Two battery packs ride in a well on top of a drone's plastic spray tank. They need a firm base there, 1,000 a year. The origin lies 8 mm behind the middle of the four fixing points.

1. The fixing points are brass M4 inserts on a pattern of 120 mm across by 206 mm along. The tank is rotationally moulded, so the distance between any two can be wrong by 0.8 mm plus 0.8%.
2. The screws carry 12 mm washers, and 12 mm spacers lift the part 3 mm off the well's floor.
3. The well's side walls are 84 mm from the middle and its front wall is 113 mm. The rear is open.
4. Each pack is 78 mm wide, up to 175 mm long, and weighs 1.85 kg. They lie side by side, 2 mm apart.
5. Two 20 mm straps go round both packs and under the part.
6. Landings double the load. Spray and wash water get in.

The hard part is the tank's scatter. The longest distance between inserts is the diagonal, 238 mm, which can be wrong by 0.8 + 1.9 = 2.7 mm. Holes of 6.8 mm for 4 mm screws allow 2.8 mm. With a screw hard against one side, the 12 mm washer still laps the far edge by 1.2 mm.

The tray is a flat 2 mm sheet of 5052, which resists wet salts well, cut by laser and anodised. It needs no bends, because the packs are stiff and the straps tie them down to it.

It is 158 mm wide, exactly two packs and their gap, so the straps pull straight down its edges. At 220 mm long it carries its fixing points beyond the ends of a 175 mm pack.

Eighteen slanted slots, 56 × 7 mm, take out a fifth of the sheet, about 37 g, and let water drain.

CAD program (CadQuery, mm):

```python
"""Battery tray, its underside on z = 0 and its front toward -y. The middle of the four fixing points lies at y = -8, not at the origin."""

import cadquery as cq

SIDES = (1, -1)
PACK_W = 78
PACK_GAP = 2
TRAY_T = 2
TRAY_L = 220
TRAY_Y = -8
TRAY_HOLE = 6.8
TRAY_W = 2 * PACK_W + PACK_GAP
TRAY_SCREWS = [(60 * a, TRAY_Y + 103 * b) for a in SIDES for b in SIDES]

tray = (
    cq.Workplane("XY")
    .moveTo(0, TRAY_Y)
    .rect(TRAY_W, TRAY_L)
    .extrude(TRAY_T)
    .edges("|Z")
    .fillet(10)
)
for s in SIDES:
    slots = (
        cq.Workplane("XY")
        .pushPoints([(s * PACK_W / 2, TRAY_Y + 18 * k) for k in range(-4, 5)])
        .slot2D(56, 7, 25 * s)
        .extrude(TRAY_T)
    )
    tray = tray.cut(slots)
screw_holes = cq.Workplane("XY").pushPoints(TRAY_SCREWS).circle(TRAY_HOLE / 2).extrude(TRAY_T)
tray = tray.cut(screw_holes)

result = tray
```
